A drone lands on two bent tube skids. At four places the tube needs a soft, replaceable foot.

- The tube is 18 mm outside and level where the foot sits. A level 4.5 mm hole crosses it for an M4 bolt.
- The straight run ends 30 mm beyond the bolt's axis on one side.
- Worn feet are changed in the field without taking the skid off.
- Neither bolt head nor nut may touch the ground.
- Load: 27 kg on four feet, 66 N each; in a bad landing the whole 265 N comes on one.
- Stones, stubble, mud, sun and pesticide.
- The yearly need is 1,200 feet.

A closed sleeve would have to be forced round the skid's bends, so each foot is two equal half shells that close on the tube from the sides. One mould makes both. EPDM rubber takes the knocks and stands sun and water.

The foot is 28 mm across, which puts 5 mm of rubber under the tube. It is 30 mm long, half of that on each side of the bolt, and stays on the straight run. The outer edges are rounded by 3 mm so that stubble doesn't catch them.

The bolt crosses level, so head and nut lie at the sides, 14 mm above the ground. Each shell has a 4.5 mm hole with a flat 12.5 mm seat, 12 mm from the tube's axis. That leaves 3 mm of rubber to squeeze onto the tube. A bare M4 button head is 7.6 mm across and would rest on a rim of only 1.55 mm round the hole, where it sinks into the rubber and can pull through. Head and nut therefore each bear on a 4.3 x 12 x 1 mm washer, which has 0.25 mm of room all round in the seat. The seats are 24 mm apart; with 2 mm of washers and a 5 mm lock nut that makes 31 mm. An M4 x 30 would be 1 mm too short, so the bolt is an M4 x 35. The model below is the shell alone.

The model, in FreeCAD:

```python
"""Foot shell."""

import math

import FreeCAD as App
import Part
from FreeCAD import Vector

CLEAR = {3: 3.4, 4: 4.5, 5: 5.5}
SKID_D = 18
FOOT_D = 28
FOOT_L = 30
FOOT_SEAT_X = 12
ROUND = 3

# Half section in the YZ plane, with the outer corners rounded
end = FOOT_L / 2
inner = SKID_D / 2
outer = FOOT_D / 2
mid = ROUND * math.sqrt(0.5)

p1 = Vector(0, -end, inner)
p2 = Vector(0, end, inner)
p3 = Vector(0, end, outer - ROUND)
p4 = Vector(0, end - ROUND, outer)
p5 = Vector(0, -end + ROUND, outer)
p6 = Vector(0, -end, outer - ROUND)
m1 = Vector(0, end - ROUND + mid, outer - ROUND + mid)
m2 = Vector(0, -end + ROUND - mid, outer - ROUND + mid)

profile = Part.Wire([
    Part.LineSegment(p1, p2).toShape(),
    Part.LineSegment(p2, p3).toShape(),
    Part.Arc(p3, m1, p4).toShape(),
    Part.LineSegment(p4, p5).toShape(),
    Part.Arc(p5, m2, p6).toShape(),
    Part.LineSegment(p6, p1).toShape(),
])

# Half a turn about Y, on the +X side
shell = Part.Face(profile).revolve(Vector(0, 0, 0), Vector(0, 1, 0), 180)

hole = Part.makeCylinder(CLEAR[4] / 2, FOOT_D, Vector(0, 0, 0), Vector(1, 0, 0))
seat = Part.makeCylinder(
    12.5 / 2, FOOT_D - FOOT_SEAT_X, Vector(FOOT_SEAT_X, 0, 0), Vector(1, 0, 0)
)  # room for a 4.3 x 12 x 1 washer

result = shell.cut(hole).cut(seat).removeSplitter()
Part.show(result)
```
